The camera mast of a field robot has to lift out by hand. One socket a year is needed to hold it upright from the deck to a clamp above the roof.

Heights are from the socket's lower end.
- Foot: a bore of 38.2 mm, 31 mm deep, with M3 screws entering from both sides, along x, at 19 mm.
- Roof panel: a 38.4 mm hole between 60 and 63 mm.
- Mast: a tube of 31.75 mm that enters from the top and ends at 80 mm. Its cables continue downward.
- Clamp: an 8 mm high band of 38.1 mm bore, between 183 and 191 mm, with its gap toward +y. It must grip the mast through the socket.
- A 20 N push at the camera gives 16 N·m where the socket leaves its foot.
- Rain and dust.

Foot, roof and clamp all ask for 38 mm outside, and the mast wants a little more than 31.75 mm inside. Tube of 38 × 3 mm in 6061 has a 32 mm bore, so I saw a piece 192 mm long and need no turning. It ends 1 mm above the clamp.

The mast slides in with 0.25 mm to spare and is held over 112 mm of length. Where the tube leaves its foot, 16 N·m gives 16,000 / 2,680 = 6 MPa.

To let the clamp squeeze it onto the mast, the top is slit on the +y side, in line with the clamp's own gap. The slit is 3.2 mm wide and 32 mm deep, so it runs well below the band and the wall can close. Its end is round, which spares it a sharp corner.

Two M3 threads through the 3 mm wall, opposite each other, fix it in the foot. The bore stays open for the cables.

The model, in CadQuery:

```python
"""Mast socket."""

import cadquery as cq

SHEET = 3
DECK_Z = 247
DECK_TOP = DECK_Z + SHEET
SOCKET_D, SOCKET_WALL, SOCKET_TOP = 38, 3, 497
FOOT_LIFT = 50
FOOT_D = 66
FOOT_T = 5
FOOT_SCREW_Z = 24
FOOT_Z = DECK_TOP + FOOT_LIFT
SLIT = 3.2

SOCKET_L, SOCKET_SLIT = SOCKET_TOP - FOOT_Z - FOOT_T, 32

socket = (
    cq.Workplane("XY")
    .circle(SOCKET_D / 2)
    .circle(SOCKET_D / 2 - SOCKET_WALL)
    .extrude(SOCKET_L)
)

screw_hole = (
    cq.Workplane("YZ")
    .center(0, FOOT_SCREW_Z - FOOT_T)
    .circle(3 / 2)  # M3
    .extrude(FOOT_D, both=True)
)

# The slit runs out through the top, in the +y wall only
slit = (
    cq.Workplane("XZ")
    .center(0, SOCKET_L + (5 - SOCKET_SLIT) / 2)
    .slot2D(SOCKET_SLIT + 5, SLIT, 90)
    .extrude(-SOCKET_D)
)

result = socket.cut(screw_hole).cut(slit)
```
